- Holds 500 µl between two filter panels in a centrifuge tube, showing its level.
- Heights from the foot.
- Panel each side: polystyrene plate 5.2 x 15.7 with a 0.7 rim, starting 1.5 up. Its face is 1.5 from the axis at foot level and leans out 2.5°. Its 3.8 wide back ends on a cone, 8.4 across at 1.2, 8.7 at 17.6.
- Membrane on it: 4.8 x 13.8 x 0.15, centred 10.1 up the slope; working window 3.6 x 12.6, above which face and membrane slope back 30°. No liquid may pass its edges.
- Tube: bore 9.35 at the foot, 9.4 at the mouth's ridge. Twelve ribs, crests on 6.6, carry either end. Filtrate and air pass outside.
- Cap: plug 7.3 x 2.4, lip 7.55 centred 2.05 below the rim.
- 175 N on the foot; 2.5 MPa inside; water, 70% ethanol.
- At 45°, 10 to 20 µl stays.
- 500,000 yearly.

Leakage round the membranes is the main risk, so I injection mould this body round both finished panels. Clear polystyrene fuses to the plates and shows the sample. It wraps each plate's rim from both sides and covers the membrane's edges outside the window.

Below the windows, which start at 4.5, lies a closed pocket 2.2 wide with its floor at 1.1. At 45 degrees, with a panel facing the rotor's centre, it keeps about 19 µl. Turned diagonally it keeps about 11. Windows starting at 3.8 would keep only about 7 diagonally, a miss by 3. So the windows are 11.9 long, for 6% less membrane. Of the panels' designer I ask membranes 13.1 long, centred 10.45 up the slope, with the drainage behind them starting 0.7 higher, in plates of the same outline.

The foot is solid body under the plates, 9.2 across, and a 9.3 band higher up centres the insert. Both have flats, so filtrate runs down and air escapes. The collar is also 9.3, to pass the tube's ridge upside down.

Its bore is 7.45 with a 7.42 ridge, which the cap's lip snaps past. Stripping that ridge off the core stretches the collar by 0.4%. Polystyrene bears only about 0.5%: a 7.35 ridge would stretch it by 1.4%, and the collar might crack. The low ridge makes a softer snap, but the lip still presses 0.1 into the bore. Level marks are moulded into the outside.

The part in FreeCAD (millimetres):

```python
"""Insert body."""

import FreeCAD as App
import Part
from FreeCAD import Vector
from math import cos, radians, sqrt, tan

DRAFT, CORE_DRAFT, EDGE_R = 3, 0.5, 0.2
PLUG_H = 2.4
LIP_H = 0.7
CATCH = 0.03  # on the diameter, low enough for polystyrene to strip off the core
RIDGE_GAP, RIDGE_BACK, LEAD_ANGLE = 0.4, 0.1, 10
LIP_DEPTH = PLUG_H - LIP_H / 2
INSERT_H = 29.2
COLLAR_D, COLLAR_Z, COLLAR_BORE = 9.3, 24.4, 7.45
NECK_D, THROAT_D, SHOULDER_H, FUNNEL_H = 8.5, 6, 0.2, 1
BAND_Z, NECK_Z, FOOT_H = 17.6, 18.5, 1.2
BARREL_D, BARREL_LOW_D = 8.7, 8.4
BAND_FLATS, FOOT_FLATS = 8.8, 8.5  # air and filtrate pass these flats
BAND_D, FOOT_D = 9.3, 9.2  # front to back, band and foot centre the insert in the tube
V_ANGLE, V_W = 2.5, 3  # lean of each underdrain, and the width between them at the foot
POCKET_Z, POCKET_W, POCKET_R = 1.1, 2.2, 1
CHAMBER_D, COVER_ANGLE = 5.9, 40  # front to back, and the slope of the frame over the membranes' rims
TICK_Z = (3, 8.3, 13.6, 18.6, 21.9, 25.1)  # 20, 100, 200, 300, 400 and 500 microlitres
TICK_SPAN, TICK_GAP, TICK_W, TICK_DEPTH = 3.8, 1, 0.2, 0.12
WINDOW_W, WINDOW_L = 3.6, 11.9  # the working membrane, 0.86 cm2 for the pair
SILL = 4.5  # sets the dead stop, 11 to 19 microlitres in a 45 degree rotor, whichever way the insert is turned
MEMBRANE_T, MEMBRANE_R, SEAL_W, MARGIN = 0.15, 0.6, 0.6, 0.2
PLATE_Z, RIM_T, BACK_W = 1.5, 0.7, 3.8
BEVEL_ANGLE = 30
MEMBRANE_W, MEMBRANE_L = WINDOW_W + 2 * SEAL_W, WINDOW_L + 2 * SEAL_W
WINDOW_MID = SILL + WINDOW_L / 2
PLATE_W, PLATE_L = MEMBRANE_W + 2 * MARGIN, WINDOW_MID + MEMBRANE_L / 2 + MARGIN - PLATE_Z
PLATE_Y = PLATE_Z + PLATE_L / 2 - WINDOW_MID
# each side's frame has x across the window, y up it and z outwards
SIDES = [App.Placement(Vector(0, 0, 0), App.Rotation(Vector(0, 0, 1), turn))
         * App.Placement(Vector(V_W / 2, 0, 0), App.Rotation(Vector(0, 1, 0), V_ANGLE))
         * App.Placement(Vector(0, 0, 0), App.Rotation(Vector(1, 1, 1), 120))
         * App.Placement(Vector(0, WINDOW_MID, 0), App.Rotation())
         for turn in (0, 180)]
BEVEL = App.Placement(Vector(0, WINDOW_L / 2, 0), App.Rotation(Vector(1, 0, 0), BEVEL_ANGLE))


def profile(points):
    """Face in the XZ plane."""
    corners = [Vector(x, 0, z) for x, z in points]
    return Part.Face(Part.makePolygon(corners + corners[:1]))


def turned(points):
    """Half outline revolved about Z."""
    return profile(points).revolve(Vector(0, 0, 0), Vector(0, 0, 1), 360)


def prism(points, depth):
    """Outline in XZ extruded along Y, half of the depth each way."""
    return profile(points).translated(Vector(0, -depth / 2, 0)).extrude(Vector(0, depth, 0))


def rounded_rectangle(width, length, radius, y, z):
    """Wire parallel to XY, centred on (0, y, z)."""
    dx, dy = width / 2 - radius, length / 2 - radius
    arcs = [Part.makeCircle(radius, Vector(cx, y + cy, z), Vector(0, 0, 1), start, start + 90)
            for cx, cy, start in ((dx, dy, 0), (-dx, dy, 90), (-dx, -dy, 180), (dx, -dy, 270))]
    edges = []
    for arc, following in zip(arcs, arcs[1:] + arcs[:1]):
        edges += [arc, Part.makeLine(arc.Vertexes[-1].Point, following.Vertexes[0].Point)]
    return Part.Wire(edges)


def drafted_plate(width, length, z, height):
    """Rounded plate that narrows upwards by the draft."""
    inset = height * tan(radians(DRAFT))
    return Part.makeLoft([
        rounded_rectangle(width, length, MEMBRANE_R, PLATE_Y, z),
        rounded_rectangle(width - 2 * inset, length - 2 * inset, MEMBRANE_R - inset, PLATE_Y, z + height),
    ], True, True)


def above(plane):
    """Block on the upper side of a plane."""
    block = Part.makeBox(2 * INSERT_H, 2 * INSERT_H, INSERT_H, Vector(-INSERT_H, -INSERT_H, 0))
    return block.transformed(plane.toMatrix())


def mouth(bore_d, rim_z, crest_depth):
    """Half outline of a bore's upper end: ridge, lead-in and rim."""
    ridge_r, ridge_z = (bore_d - CATCH) / 2, rim_z - crest_depth + RIDGE_GAP
    lead_r = ridge_r + (rim_z - EDGE_R - ridge_z) * tan(radians(LEAD_ANGLE))
    return [(bore_d / 2, ridge_z - RIDGE_BACK), (ridge_r, ridge_z), (lead_r, rim_z - EDGE_R), (lead_r + EDGE_R, rim_z), (0, rim_z)]


def chamber():
    """The room for the sample: collar, throat, the V between the membranes, and the dead-stop pocket."""
    def skin(z):
        return V_W / 2 - MEMBRANE_T / cos(radians(V_ANGLE)) + z * tan(radians(V_ANGLE)), z

    high = NECK_Z + FUNNEL_H
    low = POCKET_Z - EDGE_R
    part = Part.makeCone(CHAMBER_D / 2 - (high - low) * tan(radians(CORE_DRAFT)), CHAMBER_D / 2, high - low, Vector(0, 0, low))
    part = part.makeFillet(POCKET_R, [e for e in part.Edges if e.CenterOfMass.z < POCKET_Z])

    # the sill covers the membranes' lower rims
    half = [(POCKET_W / 2 - SILL * tan(radians(CORE_DRAFT)), POCKET_Z),
            (POCKET_W / 2, SILL - SHOULDER_H), skin(SILL), skin(high)]
    wedge = prism(half + [(-x, z) for x, z in reversed(half)], 2 * CHAMBER_D)
    wedge = wedge.makeFillet(POCKET_R, [e for e in wedge.Edges if e.Length > CHAMBER_D and e.CenterOfMass.z < SILL / 2])
    part = part.common(wedge)

    # the frame covers their long rims
    wide = WINDOW_W / 2 + CHAMBER_D * tan(radians(90 - COVER_ANGLE))
    window = prism([(-WINDOW_W / 2, -MEMBRANE_T), (WINDOW_W / 2, -MEMBRANE_T),
                    (wide, -MEMBRANE_T - CHAMBER_D), (-wide, -MEMBRANE_T - CHAMBER_D)], INSERT_H)
    for side in SIDES:
        part = part.common(window.transformed(side.toMatrix()))

    bore = turned([(0, high - THROAT_D / 2), (THROAT_D / 2, high),
                   (THROAT_D / 2 + (COLLAR_Z - high) * tan(radians(CORE_DRAFT)), COLLAR_Z),
                   (COLLAR_BORE / 2 - PLUG_H * tan(radians(CORE_DRAFT)), COLLAR_Z + FUNNEL_H),
                   *mouth(COLLAR_BORE, INSERT_H, LIP_DEPTH)])
    return part.fuse(bore).removeSplitter()


def insert_outside():
    """Foot, barrel, band, neck and collar, with the scale."""
    part = turned([(0, 0), (FOOT_D / 2, 0), (FOOT_D / 2, FOOT_H - SHOULDER_H), (BARREL_LOW_D / 2, FOOT_H), (BARREL_D / 2, BAND_Z),
                   (BAND_D / 2, BAND_Z), (BAND_D / 2, NECK_Z - SHOULDER_H), (NECK_D / 2, NECK_Z), (0, NECK_Z)])
    part = part.common(prism([(-FOOT_FLATS / 2, 0), (FOOT_FLATS / 2, 0), (BAND_FLATS / 2, NECK_Z), (-BAND_FLATS / 2, NECK_Z)],
                             2 * BAND_D))
    collar = turned([(0, NECK_Z), (NECK_D / 2, NECK_Z), (NECK_D / 2, COLLAR_Z - SHOULDER_H), (COLLAR_D / 2, COLLAR_Z),
                     (COLLAR_D / 2, INSERT_H), (0, INSERT_H)])
    collar = collar.makeFillet(EDGE_R, [e for e in collar.Edges
                                        if type(e.Curve) == Part.Circle and e.Curve.Radius > NECK_D / 2 + EDGE_R])
    part = part.fuse(collar).removeSplitter()
    for z in TICK_Z:  # a dash on each side of the parting line, running out sideways
        barrel_d = BARREL_LOW_D + (BARREL_D - BARREL_LOW_D) * (z - FOOT_H) / (BAND_Z - FOOT_H)
        r = (COLLAR_D if z > COLLAR_Z else NECK_D if z > NECK_Z else barrel_d) / 2
        y = -sqrt(r**2 - (TICK_SPAN / 2)**2)
        core = Part.makeCylinder(r - TICK_DEPTH, TICK_W, Vector(0, 0, z - TICK_W / 2))
        for x in (-TICK_GAP / 2 - TICK_SPAN, TICK_GAP / 2):
            dash = Part.makeBox(TICK_SPAN, r, TICK_W, Vector(x, y - r, z - TICK_W / 2))
            part = part.cut(dash.cut(core))
    return part


def plate_blank():
    """An underdrain's room in the body, which closes round its rim from both sides."""
    rim = drafted_plate(PLATE_W, PLATE_L, 0, RIM_T)
    rim = rim.makeFillet(EDGE_R, [e for e in rim.Edges if e.CenterOfMass.z > RIM_T - EDGE_R])
    back = drafted_plate(BACK_W, PLATE_L - RIM_T, RIM_T, V_W)
    return rim.fuse(back).removeSplitter().common(above(BEVEL))


def make_membrane():
    """Backing at z = 0, skin below."""
    outline = rounded_rectangle(MEMBRANE_W, MEMBRANE_L, MEMBRANE_R, 0, -MEMBRANE_T)
    membrane = Part.Face(outline).extrude(Vector(0, 0, RIM_T))
    membrane = membrane.common(above(BEVEL * App.Placement(Vector(0, 0, -MEMBRANE_T), App.Rotation())))
    return membrane.cut(plate_blank())


body = insert_outside().cut(chamber())
for room in (plate_blank(), make_membrane()):
    for side in SIDES:
        body = body.cut(room.transformed(side.toMatrix()))

result = body.removeSplitter()
Part.show(result)
```
